- Guide on a robot's mast column, along which a lift carriage rolls; one per column, usable on both, 20 a year.
- Datum: the column's front face and its inner side. The column is 120 mm wide, built of two 60 mm tubes.
- Two polyamide rollers, 72 mm across and 22 mm wide, hold the guide between them with a gap of 10.4 mm. The gap's middle is 85 mm ahead of the column. The rollers reach from 12 mm inside to 10 mm outside the inner side.
- A third 72 mm roller presses inward on the guide, 67 to 89 mm ahead of the column. Its axis is 79.2 mm outward from the inner side.
- Loads: 0.7 kN from each of the pair; 1.4 kN from the third.
- Height: from 150 mm above ground to a joint at 2,900 mm, where another guide continues.
- Brine splashes it.

The rollers ask for two running faces at right angles: a flange between the pair and a web for the third. An angle section gives both in one piece, and bright-drawn bar is smooth and straight enough to roll on without machining. It is 316, since salt that pits the track would wear the tyres.

The section is 60 x 90 x 10. The 10 mm flange leaves the pair 0.4 mm of play in all. The 90 mm web sets the flange 80 mm off the column, so that the rear 72 mm roller fits behind it.

The third roller bends the web: 1,400 x 78 = 109 N m. The front roller of the pair presses on the flange 39 mm from the web's middle, and can add 700 x 39 = 27 N m. Spread over about 150 mm of length, these 136 N m make 54 MPa at the weld. At the joint the web ends, and only half that length helps: 109 MPa, against the 200 MPa at which 316 yields.

The angle is sawn a little long, and both ends are milled square to a length of 2,749.75 mm. That leaves 0.25 mm to the joint's middle, which is less than a saw's error. Turned end for end it fits the other column.

CAD program (build123d, mm):

```python
"""Lower rail.

The origin is the angle's outer corner at half its length: 90 mm ahead of the column's front face and 43 mm outward from its inner side.
x points outward, y ahead, and z along the column.
"""

import math
from build123d import *

def sin(degrees):
    return math.sin(math.radians(degrees))


def tan(degrees):
    return math.tan(math.radians(degrees))


FOLD_Z = 2900
FOLD_GAP = 0.25
RAIL = (60, 90, 10)
RAIL_Z = 150


def outline(*corners):
    """A face through corners (u, v), or (u, v, radius) where one is rounded."""
    points, runs = [Vector(c[0], c[1]) for c in corners], []
    for k, c in enumerate(corners):
        p, radius = points[k], c[2] if len(c) > 2 else 0
        back, ahead = (points[k - 1] - p).normalized(), (points[(k + 1) % len(points)] - p).normalized()
        half = back.get_angle(ahead) / 2
        runs.append((p + back * (radius / tan(half)), p + (back + ahead).normalized() * (radius / sin(half) - radius), p + ahead * (radius / tan(half))) if radius else (p,))
    edges = []
    for run, following in zip(runs, runs[1:] + runs[:1]):
        edges += [Edge.make_three_point_arc(*run)] if len(run) > 1 else []
        edges += [Edge.make_line(run[-1], following[0])] if (run[-1] - following[0]).length > 1e-6 else []
    face = Face(Wire(edges))
    return face if face.normal_at().Z > 0 else Face(Wire([e.reversed() for e in edges[::-1]]))


length = FOLD_Z - FOLD_GAP - RAIL_Z

width, depth, wall = RAIL
with BuildPart() as p:  # bright-drawn angle
    extrude(outline((0, 0), (-width, 0), (-width, -wall), (-wall, -wall), (-wall, -depth), (0, -depth)), amount=length / 2, both=True)

result = p.part
```
